Rollers and springs spin inside a go-kart's engine pulley at 3,600 rpm, and this part closes them in against dust and hands. Its datum is the top of the plate it sits on. There the post has a 33 mm thread with two flats 28.5 mm apart and stands 11 mm proud; a nut with a 54 mm flange clamps the part and needs at least 7 mm of that thread. Below the datum, the rollers swing out to radius 68.6 mm as they descend at 45°. The sliding sheave, 140.5 mm across, comes up to 42.9 mm below the datum at idle, and sinks to 57.5 mm below it as the rollers swing out. The engine bay allows 160 mm across. It carries no drive load, only the clamping. Yearly need: 30,000.

With no drive load to carry, a plain drawn cup will do: 3 mm S235, zinc plated. The thickness leaves 8 mm of thread for the nut.

The skirt is 150 mm outside and 144 mm inside, so it passes outside the sheave with 1.75 mm to spare all round, and the engine bay leaves 5 mm round it. The rollers clear it by 3.4 mm at full swing. It ends 52 mm below the datum. It cannot go much lower, because in low ratio the belt leaves the pulley with its edge 55.5 mm below the datum.

A skirt narrower than the sheave would have to end above its rim, about 42 mm below the datum. At full swing the sheave has sunk 14.7 mm, and 15.5 mm would stand open under such a skirt: a finger could reach the spinning rollers. This skirt leaves 5.5 mm, with the rollers 11 mm behind it. That is too narrow for a grown finger, but dust and a small child's fingertip can still get in.

The belt and the sheaves' rims run open too, so the cover alone does not keep hands out. Before the engine is run, the kart's fixed guard must enclose both pulleys and the belt, with no opening over 4 mm beside this gap. The model has only the cover and still lacks this guard, which is asked of the kart's designer.

The top is flat under the nut's flange. Outside that, a 40° shoulder follows the rollers' descent, then a short ledge leads to the skirt. All corners are rounded for drawing, and the wall has one thickness throughout.

The hole is pierced after drawing. It has the post's two flats with 0.2 mm of play, so the cover turns with the post and cannot work the nut loose.

The model, in CadQuery:

```python
"""Cover, drawn upside down: z = 0 is the outside of its top and z runs down into the pulley, so the brief's datum lies at z = COVER_T."""

from math import radians, tan
import cadquery as cq

LOOSE = 0.2
FLATS = 28.5
THREAD_D = 33
COVER_D, COVER_TOP, SKIRT_END = 150, 92, 37  # the skirt passes outside the sheave and ends clear of the belt
COVER_T = 3
COVER_FLAT, COVER_CONE, COVER_SLOPE = 44, 62, 40  # radii and slope of its cone
LEDGE = (COVER_CONE - COVER_FLAT) * tan(radians(COVER_SLOPE))
HEIGHT = COVER_TOP - SKIRT_END
SHIFT = COVER_T * tan(radians(COVER_SLOPE / 2))  # of the cone's corners across the sheet

OUTSIDE = [(0, 0), (COVER_FLAT, 0), (COVER_CONE, LEDGE), (COVER_D / 2, LEDGE), (COVER_D / 2, HEIGHT)]
INSIDE = [
    (0, COVER_T),
    (COVER_FLAT - SHIFT, COVER_T),
    (COVER_CONE - SHIFT, LEDGE + COVER_T),
    (COVER_D / 2 - COVER_T, LEDGE + COVER_T),
    (COVER_D / 2 - COVER_T, HEIGHT),
]
OUTSIDE_RADII = [7, 3, 6.5]
INSIDE_RADII = [7 - COVER_T, 3 + COVER_T, 6.5 - COVER_T]


def band():
    """Section of the sheet, with its bends rounded."""
    section = cq.Sketch().polygon(OUTSIDE + INSIDE[::-1] + OUTSIDE[:1])
    bends = zip(OUTSIDE[1:-1] + INSIDE[1:-1], OUTSIDE_RADII + INSIDE_RADII)
    for (x, y), radius in bends:
        corner = cq.selectors.NearestToPointSelector((x, y, 0))
        section = section.reset().vertices(corner).fillet(radius)
    return section.reset()


def flatted_hole():
    return (
        cq.Workplane("XY")
        .circle((THREAD_D + LOOSE) / 2)
        .extrude(COVER_T)
        .intersect(
            cq.Workplane("XY").box(
                FLATS + LOOSE, 2 * THREAD_D, COVER_T, centered=(True, True, False)
            )
        )
    )


cover = (
    cq.Workplane("XZ")
    .placeSketch(band())
    .revolve(360, (0, 0, 0), (0, 1, 0))
    .cut(flatted_hole())
)

result = cover
```
